The radio aerial should stay on the lifting deck's frame when the sheet hood above is taken off, so that no lead hangs on the hood. Design the seat for it.

Take the aerial's axis as datum, and the hood's underside as height zero. The aerial's base is 37 across and sits at zero; a sealing ring round it, 41 outside, lies on your part too. Below the base is an M16 stud 14 long, with a nut 4 high and 20 across flats. The frame's cross member, a stainless tube 25.4 high with R7 edges and its top at zero, has its upright face 18.95 from the axis. The hood's hole may be up to 1 mm out of place, and the aerial must follow it. Loads are only a hand's push. Make 40 a year.

A flat lug welded to the cross member's face, with its top flush, puts the aerial at the right height without any packing.

The stud decides the thickness: 14 less the 4 mm nut leaves 10, and 9.53 plate uses nearly all of that. The 18 mm hole gives the stud 1 mm of play each way, so the aerial can be centred in the hood's hole before the nut is tightened.

The lug is 56 wide, which leaves 7.5 beyond the 41 mm sealing ring to left and right, and gives a 56 mm weld in the groove along the tube's rounded edge. Towards the tube the ring overhangs the lug by 1.5, so the weld must stay below the top. It reaches 28 beyond the axis, and its free corners are rounded at R20. Laser-cut 304 matches the frame and can be welded and passivated with it.

The model, in OpenSCAD:

```openscad
/*
Aerial lug. The aerial stays on the deck frame, so the hood lifts off with no lead on it.

The origin lies on the aerial's axis at the lug's underside, so the brief's height zero is z = WEB_T. The cross member is on the -y side.
*/

$fn = 96;

AERIAL_Y = -672;
BARREL_D = 16;
WEB_T = 9.53;
BEAM = 38.1;
CROSS_Y = -710;
AERIAL_LUG_R = 28;
CORNER_R = 20;

eps = 0.01;

module bore(d, z0, z1) {
    translate([0, 0, z0 - eps])
        cylinder(d = d, h = z1 - z0 + 2 * eps);
}

module outline() {
    y0 = CROSS_Y + BEAM / 2 - AERIAL_Y;
    y1 = AERIAL_LUG_R - CORNER_R;

    hull() {
        translate([-AERIAL_LUG_R, y0])
            square([2 * AERIAL_LUG_R, y1 - y0]);
        for (side = [-1, 1])
            translate([side * (AERIAL_LUG_R - CORNER_R), y1])
                circle(r = CORNER_R);
    }
}

module lug() {
    difference() {
        linear_extrude(height = WEB_T)
            outline();
        bore(BARREL_D + 2, 0, WEB_T);
    }
}

lug();
```
